One side of a tilting yoke that carries the mast of a post driver.

Datum: tilt axis; y toward the mast, z up.
- Turns ±15° on a 50 mm pin in a pressed bronze bush, 60 mm outside, with a 5 mm flange. Fixed lugs stand 26 mm apart on either side.
- Holds one end of a 50 mm cross pin at y = -13, z = 490, which must not turn. A cylinder puts 16 kN into it.
- Welded to a front plate whose rear face is at y = 110, and to a stay at y = 30 to 50, z = 460 to 550.
- The mast bears on the front plate from z = 350 up.
- A second cylinder's bracket is welded to the inner side at y = 60, z = 240, and pulls square to it with 31 kN.
- A fixed plate stands at y = -159, up to z = 277.
- Both bores must align with the opposite side. 25 a year.

I cut this from 20 mm S355 plate. With the 5 mm bush flange, 20 mm leaves 1 mm of play between the lugs, and the sideways pull needs all of it. That pull acts 50 mm from the front plate's weld: 31 kN × 50 mm, spread over about 164 mm of height, makes 142 MPa.

In its own plane the cheek is easily strong enough. The pivot's 16 kN × 350 mm on 20 × 170² / 6 makes 58 MPa.

The plate reaches from y = -60 to 110 and from z = -60 to 550. Its back corners are rounded by 55 and 45 mm. At full tilt the back edge still clears the fixed plate by over 20 mm.

The 60 and 50 mm bores are finished after welding, in line with the other side. An M8 thread runs in from the back edge to the cross pin's bore, for a set screw that holds the pin.

The model, in build123d:

```python
"""Left yoke cheek. The right cheek is notched for the fore-aft tilt cylinder.

The origin is on the tilt axis, at the outer face. X points toward the mast (the brief's y), Y up (the brief's z), and Z through the plate to its inner side.
"""

from build123d import *

PLATE = 20
TILT_Y = 820
TILT_Z = 780
TILT_BUSH_D = 60
YOKE_Y = 930
YOKE_TOP = 1330
CROSS_PIN = (807, 1270)
CROSS_PIN_D = 50
LEAN_RAM_Z = 1020
LEFT = (-1, 0, 0)
RIGHT = (1, 0, 0)
FAR = (0, 1, 0)
FROM_TOP = (Align.CENTER, Align.CENTER, Align.MAX)


def along(at, z, x=None):
    """The piece's Z points along z, and its X along x."""
    return Location(Plane(at, x_dir=x or (FAR if abs(z[0]) > 0.9 else RIGHT), z_dir=z))


def outline(*corners):
    """A face through corners (x, y), or (x, y, radius) where one is rounded."""
    with BuildSketch() as face:
        points = [corner[:2] for corner in corners]
        area = sum(a[0] * b[1] - a[1] * b[0] for a, b in zip(points, points[1:] + points[:1]))
        Polygon(*(points if area > 0 else points[::-1]), align=None)
        for x, y, radius in (corner for corner in corners if len(corner) == 3):
            fillet(face.vertices().sort_by_distance((x, y, 0))[0], radius)
    return face.sketch


def holes(d, spots):
    """Round holes in the open sketch."""
    with Locations(*spots):
        Circle(d / 2, mode=Mode.SUBTRACT)


def drill(d, depth, out, *mouths):
    """Holes in the open part, from mouths on a face that looks along out."""
    with Locations(*[along(mouth, out) for mouth in mouths]):
        Cylinder(d / 2, depth, align=FROM_TOP, mode=Mode.SUBTRACT)


notched = False

front, top, ram = YOKE_Y - TILT_Y, YOKE_TOP - TILT_Z, LEAN_RAM_Z - TILT_Z
notch = [(front, ram - 122), (15, ram - 122, 15), (15, ram + 122, 15), (front, ram + 122)] if notched else []
with BuildPart() as cheek:
    with BuildSketch():
        add(outline((-60, -60, 55), (front, -60), *notch, (front, top), (-60, top, 45)))
        Circle(TILT_BUSH_D / 2, mode=Mode.SUBTRACT)
        holes(CROSS_PIN_D, [(CROSS_PIN[0] - TILT_Y, CROSS_PIN[1] - TILT_Z)])
    extrude(amount=PLATE)
    drill(8, 60 + CROSS_PIN[0] - TILT_Y, LEFT, (-60, CROSS_PIN[1] - TILT_Z, PLATE / 2))  # a set screw keeps the cross pin from turning

result = cheek.part
```
